Lower half of an air actuator's vane chamber, for 10 bar. z = 0 is its seat on a 42 mm ring, which has a 28 mm recess 6.6 mm deep and a 2.5 mm pin standing 4 mm proud at radius 17.5 mm, 180 degrees.

The vane sweeps a 27 mm bore with 2 mm corners, from a floor at z = 0.5. The upper half enters with a 37.96 mm register down to z = 11.5; its rim lies at 13.5. A 29 x 1 O-ring seals the joint.

A 13 x 3.5 mm bearing has its top at z = -3. The 8 mm shaft carries a 6.5 x 1 O-ring at -1.25, for an 8.2 mm hole.

Two 4 mm stop pins at (7, -6.5) and (-6.65, -6.86) reach down to -5 and take 543 N sideways.

At radius 18 mm, three M4 screws pass through at -90, 30 and 150 degrees. Three more end here at -30, 90 and 210 degrees, tips at z = 4.7. We make 1,500 a year.

The chamber bore and the 38 mm register must share an axis, so both are turned in one set-up, from 6061 bar. The ring is anodised.

A boss 27.96 mm across and 6.5 mm long enters the recess below. It gives depth for the bearing seat and for the pins, whose holes end 1.5 mm above its underside and 1 mm outside the bearing. The pins are pressed down to flat floors, which set their height.

The O-ring groove is cut in the joint face: 1.3 mm wide, 0.8 mm deep and 30.8 mm across. It leaves a 0.6 mm land next to the chamber. The rim stops 0.05 mm short of the upper half, so the screws' pull goes to the faces inside the register and no gap opens round the vane's seal.

Pressure inside the O-ring groove pushes the halves apart with 745 mm² x 1 MPa = 745 N, or 248 N on each closing screw. Their threads run 8.5 mm down from the joint, past the screw tips.

The part in OpenSCAD (millimetres):

```openscad
// Lower ring. Lower half of the vane chamber.

$fn = 96;
EPS = 0.01;

BODY_D = 42;
LOWER_H = 13.5;
STROKE = 183;  // degrees that the vane turns from one stop pin to the other
EDGE = 0.2;  // broken edge
LEAD = 0.3;  // lead-in
SHORT_LEAD = [0.3, 0.6];  // across and along
PILOT_PLAY = 0.04;  // off the diameter of each spigot
DRILL_POINT = 140;
REAM_STOCK = 0.15;  // a reamed hole is drilled so much smaller
REAM_ROOM = 0.6;  // and so much deeper
PRESS = -0.02;  // reamer under a pin's size
SLIP = 0.02;  // reamer over a pin's size
SEAT_GRIP = 0.01;
TAP_DRILL = 3.3;
CLEAR_DRILL = 4.3;
INNER_CIRCLE_R = 17.5;  // where the locating pin stands
LOCATING_PIN = 2.5;
ACTUATOR_PIN_ANGLE = 180;
PIN_SOCKET = 4.5;
CHAMBER_D = 27;
FLOOR_Z = 0.5;
CORNER_R = 2;  // of the chamber; the seals' corners follow it, and lead them into the bore at under 30 degrees
REGISTER_D = 38;
REGISTER_H = 2;
SEAM = 0.05;  // between the rims, which leaves the screws' whole pull to the faces inside the register
GLAND_D = 30.8;
GLAND_W = 1.3;
GLAND_H = 0.8;
BEARING_D = 13;
BEARING_W = 3.5;
SEAT_D = BEARING_D - SEAT_GRIP;
RELIEF_D = 11;  // keeps each shoulder off the inner ring
RELIEF_H = 0.4;
SHAFT_HOLE_D = 8.2;
SEAT_DEPTH = 3.5;  // from the chamber to a bearing
LOWER_BOSS_D = 28;  // holds the bearing and the stator pins
LOWER_BOSS_H = SEAT_DEPTH + BEARING_W - FLOOR_Z;
SCREW_CIRCLE_R = 18;
CAP_SCREW_ANGLE = -90;
ACTUATOR_SCREW_ANGLE = -30;
ACTUATOR_SCREW = 4;
LOWER_THREAD = 8.5;
BLADE_T = 6;
STATOR_PIN = 4;
STATOR_PIN_SEAT = 5.5;
FLOOR_ROOM = 0.5;
STOP_X = 7;  // where a buffer, the sleeve on a stop pin, meets the vane's blade
BUFFER_D = 7;
STOP_Y = (BLADE_T + BUFFER_D) / 2;

LOWER_SEAT_Z = FLOOR_Z - SEAT_DEPTH;
JOINT_Z = LOWER_H - REGISTER_H;
LOWER_TOP = LOWER_H - SEAM;

module thirds(first) {
    for (k = [0:2])
        rotate(first + 120 * k)
            translate([SCREW_CIRCLE_R, 0, 0])
                children();
}

module stops() {
    translate([STOP_X, -STOP_Y, 0])
        children();
    rotate(STROKE)
        translate([STOP_X, STOP_Y, 0])
            children();
}

// Holes go down from z = 0.
module countersink(mouth) {
    translate([0, 0, -mouth / 2])
        cylinder(h = mouth / 2, r1 = 0, r2 = mouth / 2);
}

module drilled(d, depth, point = true) {
    if (point)
        rotate_extrude()
            polygon([
                [0, 0],
                [d / 2, 0],
                [d / 2, -depth],
                [0, -depth - d / 2 / tan(DRILL_POINT / 2)]
            ]);
    else
        translate([0, 0, -depth])
            cylinder(h = depth, d = d);
}

module reamed(d, fit, depth, lead = LEAD, room = REAM_ROOM, point = true) {
    drilled(d - REAM_STOCK, depth + room, point);
    drilled(d + fit, depth, point = false);
    translate([0, 0, EDGE])
        countersink(d + 2 * (lead + EDGE));
}

// The half section between the outside and the bore
module section() {
    boss_r = (LOWER_BOSS_D - PILOT_PLAY) / 2;
    outside = [
        [boss_r - LEAD, -LOWER_BOSS_H],
        [boss_r, -LOWER_BOSS_H + LEAD],
        [boss_r, 0],
        [BODY_D / 2 - EDGE, 0],
        [BODY_D / 2, EDGE],
        [BODY_D / 2, LOWER_TOP - EDGE],
        [BODY_D / 2 - EDGE, LOWER_TOP]
    ];
    chamber_corner = [
        for (a = [0:-5:-90])
            [CHAMBER_D / 2 - CORNER_R + CORNER_R * cos(a), FLOOR_Z + CORNER_R + CORNER_R * sin(a)]
    ];
    register = [
        [REGISTER_D / 2 + LEAD, LOWER_TOP],
        [REGISTER_D / 2, LOWER_TOP - LEAD],
        [REGISTER_D / 2, JOINT_Z],
        [CHAMBER_D / 2, JOINT_Z]
    ];
    shaft_bore = [
        [SHAFT_HOLE_D / 2 + SHORT_LEAD[0], FLOOR_Z],
        [SHAFT_HOLE_D / 2, FLOOR_Z - SHORT_LEAD[1]],
        [SHAFT_HOLE_D / 2, LOWER_SEAT_Z + RELIEF_H],
        [RELIEF_D / 2, LOWER_SEAT_Z + RELIEF_H],
        [RELIEF_D / 2, LOWER_SEAT_Z],
        [SEAT_D / 2, LOWER_SEAT_Z],
        [SEAT_D / 2, -LOWER_BOSS_H + LEAD],
        [SEAT_D / 2 + LEAD, -LOWER_BOSS_H]
    ];
    difference() {
        polygon(concat(outside, register, chamber_corner, shaft_bore));
        translate([GLAND_D / 2 - GLAND_W, JOINT_Z - GLAND_H])
            square([GLAND_W, GLAND_H + EPS]);
    }
}

difference() {
    rotate_extrude($fn = 192)
        section();

    translate([0, 0, LOWER_H]) {
        thirds(CAP_SCREW_ANGLE)
            drilled(CLEAR_DRILL, LOWER_H + EPS, point = false);
        thirds(ACTUATOR_SCREW_ANGLE)
            drilled(CLEAR_DRILL, REGISTER_H + LEAD, point = false);
    }

    translate([0, 0, JOINT_Z])
        thirds(ACTUATOR_SCREW_ANGLE) {
            drilled(TAP_DRILL, JOINT_Z + EPS, point = false);
            drilled(ACTUATOR_SCREW, LOWER_THREAD, point = false);
        }

    translate([0, 0, FLOOR_Z])
        stops()
            reamed(STATOR_PIN, PRESS, STATOR_PIN_SEAT - FLOOR_ROOM, room = FLOOR_ROOM, point = false);

    rotate(ACTUATOR_PIN_ANGLE)
        translate([INNER_CIRCLE_R, 0, 0])
            rotate([180, 0, 0])
                reamed(LOCATING_PIN, SLIP, PIN_SOCKET);
}
```
